- Takes the four fixing screws of a belt-drive motor behind its slotted mounting plate, and is pulled back to tension the belt.
- Datum: centre of the screw square, on the mounting plate's face.
- Motor screws: M8 on a 73.5 mm square, reaching 9 mm past that face.
- Motor shaft: 18 mm from the datum toward the belt's far pulley. Around it are a 34 mm boss standing out 1 mm and a 30 mm pulley hub. The pulley's 44 mm flange starts 12 mm from the face.
- The hub's set screw is reached from the far pulley's side.
- Tension screw: M6, pulling away from the far pulley, on the centre line 6 mm from the face.
- Belt pull: up to 700 N.
- A deck lies 48 mm above the datum.
- Quantity: 60 a year.

One plate with four threads lets the motor slide as a unit, and no loose nuts have to be held behind the mounting plate. It is 92 mm square, which leaves 2 mm under the deck, and 12 mm thick, which fills the space up to the pulley flange.

A 54 mm wide opening clears boss, hub and flange. It runs out through the side toward the far pulley, so a key reaches the hub's set screw. That leaves a U with 19 mm arms.

The M6 tension thread goes through the closed side. With 700 N in the middle of a 73.5 mm span, the bending moment is 12.9 N m. The 12 × 19 mm section, less the 6 mm hole, then sees about 36 MPa, low for S235.

The outline is laser cut from plate, then drilled and tapped, and the piece is blackened.

The model, in FreeCAD:

```python
"""Nut plate. Takes the motor's four screws, and is drawn back by the tension screw."""

import FreeCAD as App
import Part
from FreeCAD import Vector

DOWN = Vector(0, 0, -1)
RIGHT = Vector(1, 0, 0)
MOTOR_HOLES = 73.5
NUT_PLATE_W = 92
NUT_PLATE_T = 12
NUT_PLATE_RIM = 19


def about(size):
    return -size / 2, size / 2


def corners(w, d):
    return [Vector(u, v, 0) for u in about(w) for v in about(d)]


def block(x, y, z, r):
    box = Part.makeBox(x[1] - x[0], y[1] - y[0], z[1] - z[0], Vector(x[0], y[0], z[0]))
    upright = [e for e in box.Edges if abs(e.CenterOfMass.z - sum(z) / 2) < 1e-6]
    return box.makeFillet(r, upright)


def drill(shape, spots, out, d, depth):
    return shape.cut([Part.makeCylinder(d / 2, depth, s, out * -1) for s in spots])


inside = NUT_PLATE_W / 2 - NUT_PLATE_RIM
p = block(about(NUT_PLATE_W), about(NUT_PLATE_W), (0, NUT_PLATE_T), 4)
p = p.cut(block((-NUT_PLATE_W, inside), about(2 * inside), (0, NUT_PLATE_T), 6))
p = drill(p, corners(MOTOR_HOLES, MOTOR_HOLES), DOWN, 8, NUT_PLATE_T)
p = drill(p, [Vector(NUT_PLATE_W / 2, 0, NUT_PLATE_T / 2)], RIGHT, 6, NUT_PLATE_RIM)

result = p.removeSplitter()
Part.show(result)
```
